The oil tank of a hydraulic machine has a back wall of 3 mm steel sheet, too thin to hold a pipe thread. Design the threaded port that goes in it.

- Takes a fitting with a G1 male thread 20 mm long. The fitting seals with a ring under a hexagon of up to 46 mm across flats.
- Two of the fittings carry a 28 mm tube, a strainer or a diffuser, which must pass through the port.
- The port has to be oil-tight with the wall and carry the pull of a 36 mm suction hose, and the spanner's torque when the fitting is tightened.
- The tank is vented: only the oil's own head acts on the joint.
- Mineral oil up to 65 °C.
- Three ports in each tank, all alike; 75 a year.

A 3 mm wall would hold little more than one turn of G1 thread, so the port is a thick ring set through the wall and welded round. S235 welds to the sheet without trouble.

It is turned from bar, 48 mm across and 24 long, and tapped right through. The length takes the fitting's whole 20 mm of thread with 4 to spare. The diameter leaves about 7 mm of wall outside the thread, enough to weld against. It also gives the seal ring a flat face as wide as the 46 mm hexagon. The through bore lets the 28 mm strainer pass.

Both ends are the same, so it can't be put in the wrong way round.

The model, in build123d:

```python
"""Tank socket."""

from functools import cache
from build123d import *

G1 = (33.249, 2.309)
SOCKET_D = 48
SOCKET_L = 24
STANDING, HANGING = (Align.CENTER, Align.CENTER, Align.MIN), (Align.CENTER, Align.CENTER, Align.MAX)
CUT = Mode.SUBTRACT


def holes(d, points=((0, 0),), on=Location(), depth=None):
    """Holes into the face that lies at on; right through, if they have no depth."""
    with Locations(*[on * Pos(*p) for p in points]):
        Cylinder(d / 2, depth or 4000, align=HANGING if depth else Align.CENTER, mode=CUT)


@cache
def make_tank_socket():
    with BuildPart() as socket:
        Cylinder(SOCKET_D / 2, SOCKET_L, align=STANDING)
        holes(G1[0])
    return socket.part


result = make_tank_socket()
```
